- Purpose: fixed axle for one rocking finger of a small gripper. Datum: mid-length of the axle.
- The finger's PTFE-lined bush, 5 mm bore and 10 long, sits centrally and rocks 20° at up to 150 cycles a minute.
- Two aluminium cheeks hold the axle from 6 to 18 mm each side of the datum, in holes of 4.975 mm.
- An M4 × 4 flat-point set screw enters each cheek radially, 12 mm from the datum. The body's side face is 6.25 mm from the axle's centre line, and no screw may stand out of it.
- Worst radial load from the finger: 230 N.
- It must push out by hand for repair. Dry, indoors.
- 4,000 a year.

A plain 5 mm pin would leave the 4 mm set screws 0.24 mm proud of the body. So each end has a groove, 3.5 mm across its floor, which lets the screw sink 0.5 mm below the face. The floor is 3.4 mm wide, more than the screw's point. Any burr the screw raises stays below the pin's surface, so the pin still slides out.

The grooves lie inside the cheeks, clear of the worst bending. Between the cheeks the full 4.97 mm section sees about 400 N mm, or 33 MPa.

Wear decides the finish: the PTFE liner needs a hard, smooth partner. The pin is turned from C45 bright bar, hardened, ground centreless and blackened. At 35.6 mm it ends 0.2 mm inside each face of the body.

CAD program (FreeCAD, mm):

```python
"""Pivot pin."""

import FreeCAD as App
import Part
from FreeCAD import Vector

EDGE = 0.3  # broken edges and small lead-ins
BODY_D = 36
SLOT_W = 12
PIVOT_D = 5
SET_Y = (SLOT_W + BODY_D) / 4
PIN_D, PIN_L = PIVOT_D - 0.03, BODY_D - 0.4
WAIST_D, WAIST_W = 3.5, 3.4  # a groove under each set screw


def half_section(points):
    """A turned piece's half section from (radius, z) corners."""
    corners = [Vector(r, 0, z) for r, z in points]
    return Part.Face(Part.makePolygon(corners + corners[:1]))


profile = [(0, -PIN_L / 2), (PIN_D / 2 - EDGE, -PIN_L / 2), (PIN_D / 2, -PIN_L / 2 + EDGE)]

# The set screws' points lie in these grooves
floor, half, flank = WAIST_D / 2, WAIST_W / 2, (PIN_D - WAIST_D) / 2
for z in (-SET_Y, SET_Y):
    profile += [(floor + flank, z - half - flank), (floor, z - half), (floor, z + half), (floor + flank, z + half + flank)]

profile += [(PIN_D / 2, PIN_L / 2 - EDGE), (PIN_D / 2 - EDGE, PIN_L / 2), (0, PIN_L / 2)]
pin = half_section(profile).revolve(Vector(0, 0, 0), Vector(0, 0, 1), 360)

result = pin
Part.show(result)
```
